Cables from a control cabinet plug into a panel at the back of a robot's base, and this box carries that panel and shelters the leads behind it. It sits on a flat face of the base; take the middle of that face's lower edge as datum, y up the face. The base has M8 threads at x ±110, y 35 and 140, an earth thread M8 at x 110, y 85, and a cable opening 150 × 70 centred at y 85, where a 140 × 60 grommet must fit. The panel measures 364 × 324 and is centred at y 124. Its six M5 screws are at x ±172 and y 24, 144 and 269, and a 2 mm gasket lies under it. Leads up to 26 mm thick must turn inside. Wood dust must stay out. Yearly need: 1,000.

This is a sheet-metal tray: 2 mm DC01 steel, laser-cut and bent, 320 wide, 276 high and 96 deep. The depth is too small for the 26 mm lead to turn whole from the panel to the opening. It must bend twice within 94 mm, so at a radius of 47 mm at most, and needs about four times its thickness, 104 mm. Before it is connected, its sheath must be cut back to just inside the grommet, so that its cores turn singly: a core 6 mm thick needs only 24 mm.

Every wall ends in a flange, so the gasket has a flat seat all round. The side flanges reach out to the panel's full 364 width and take its screws at x ±172. Their holes are 6.4 mm for clinch nuts, because 2 mm sheet is too thin for a good M5 thread. The lower flange turns outward. The upper one turns inward, as the panel ends only 2 mm above that wall.

Bending leaves open corners with reliefs. They are welded shut against dust. The floor has the grommet's opening, four 9 mm holes for the fixing screws and a fifth for the earth screw.

The part in CadQuery (millimetres):

```python
"""Connector box."""

import cadquery as cq


def grid(xs, ys):
    return [(x, y) for x in xs for y in ys]


CLEAR = {3: 3.4, 4: 4.5, 5: 5.5, 6: 6.6, 8: 9, 10: 11, 12: 13.5, 16: 17.5, 20: 22, 24: 25}  # ISO 273
BOX_W, BOX_FROM, BOX_TO, BOX_DEPTH, BOX_T, BOX_BEND = 320, 8, 284, 96, 2, 2
BOX_PORT = (150, 70, 85)  # cable way: width, height, y
ENTRY_W, ENTRY_H, BOX_RETURN, BOX_SEAM = 140, 60, 14, 0.2  # the box's grommet, its end walls' flanges and its corner seams
PANEL_W = 364
PANEL_Y = 124
PANEL_SCREWS = grid((-172, 172), (-100, 20, 145))
CLINCH_HOLE = 6.4
BOX_HOLES = grid((-110, 110), (35, 140))
BASE_EARTH_HOLE = (110, BOX_PORT[2])


def strip(plane, corners, start, end, thickness, radius):
    """A bent sheet, whose section lies left of the line through the corners."""
    points = [cq.Vector(*c) for c in corners]
    ways = [(b - a).normalized() for a, b in zip(points, points[1:])]
    lefts = [cq.Vector(-w.y, w.x) * thickness for w in ways]
    shifts = [lefts[0], *(a + b for a, b in zip(lefts, lefts[1:])), lefts[-1]]
    other = [p + shift for p, shift in zip(points, shifts)]

    section = cq.Workplane(plane).workplane(offset=start)
    sheet = section.polyline([(p.x, p.y) for p in points + other[::-1]]).close().extrude(end - start)

    inners, outers = [], []
    for k, (a, b) in enumerate(zip(ways, ways[1:]), 1):
        inner, outer = (other[k], points[k]) if a.cross(b).z > 0 else (points[k], other[k])
        inners.append(inner)
        outers.append(outer)
    for spots, r in ((inners, radius), (outers, radius + thickness)):
        middles = [section.plane.toWorldCoords((p.x, p.y, (end - start) / 2)) for p in spots]
        edges = [sheet.edges(cq.selectors.NearestToPointSelector(m.toTuple())).val() for m in middles]
        sheet = sheet.newObject(edges).fillet(r)
    return sheet


half, inner, inset = BOX_W / 2, BOX_W / 2 - BOX_T - BOX_SEAM, BOX_T + BOX_BEND + 1
relief = inner + inset - half
hat = [(-PANEL_W / 2, BOX_DEPTH - BOX_T), (-half, BOX_DEPTH - BOX_T), (-half, 0), (half, 0), (half, BOX_DEPTH - BOX_T), (PANEL_W / 2, BOX_DEPTH - BOX_T)]
ends = [(BOX_FROM - BOX_RETURN, BOX_DEPTH - BOX_T), (BOX_FROM, BOX_DEPTH - BOX_T), (BOX_FROM, 0), (BOX_TO, 0), (BOX_TO, BOX_DEPTH), (BOX_TO - BOX_RETURN, BOX_DEPTH)]

# the corner seams and their reliefs are welded shut and dressed; the beads are left off
sides = strip("XZ", hat, -BOX_TO, -BOX_FROM, BOX_T, BOX_BEND).cut(
    cq.Workplane("XY")
    .pushPoints([(0, BOX_FROM + inset / 2), (0, BOX_TO - inset / 2)])
    .box(2 * PANEL_W, inset, 2 * inset)
)
end_walls = strip("YZ", ends, -inner, inner, BOX_T, BOX_BEND).cut(
    cq.Workplane("XY")
    .pushPoints([(-inner + relief / 2, 0), (inner - relief / 2, 0)])
    .box(relief, 2 * PANEL_W, 2 * inset)
)

entry = (
    cq.Workplane("XY", origin=(0, BOX_PORT[2], 0))
    .rect(ENTRY_W, ENTRY_H)
    .extrude(BOX_T)
    .edges("|Z")
    .fillet(15)
)
base_holes = (
    cq.Workplane("XY")
    .pushPoints(BOX_HOLES + [BASE_EARTH_HOLE])
    .circle(CLEAR[8] / 2)
    .extrude(BOX_T)
)
panel_holes = (
    cq.Workplane("XY", origin=(0, PANEL_Y, BOX_DEPTH - BOX_T))
    .pushPoints(PANEL_SCREWS)
    .circle(CLINCH_HOLE / 2)
    .extrude(BOX_T)
)

result = sides.union(end_walls).cut(entry).cut(base_holes).cut(panel_holes)
```
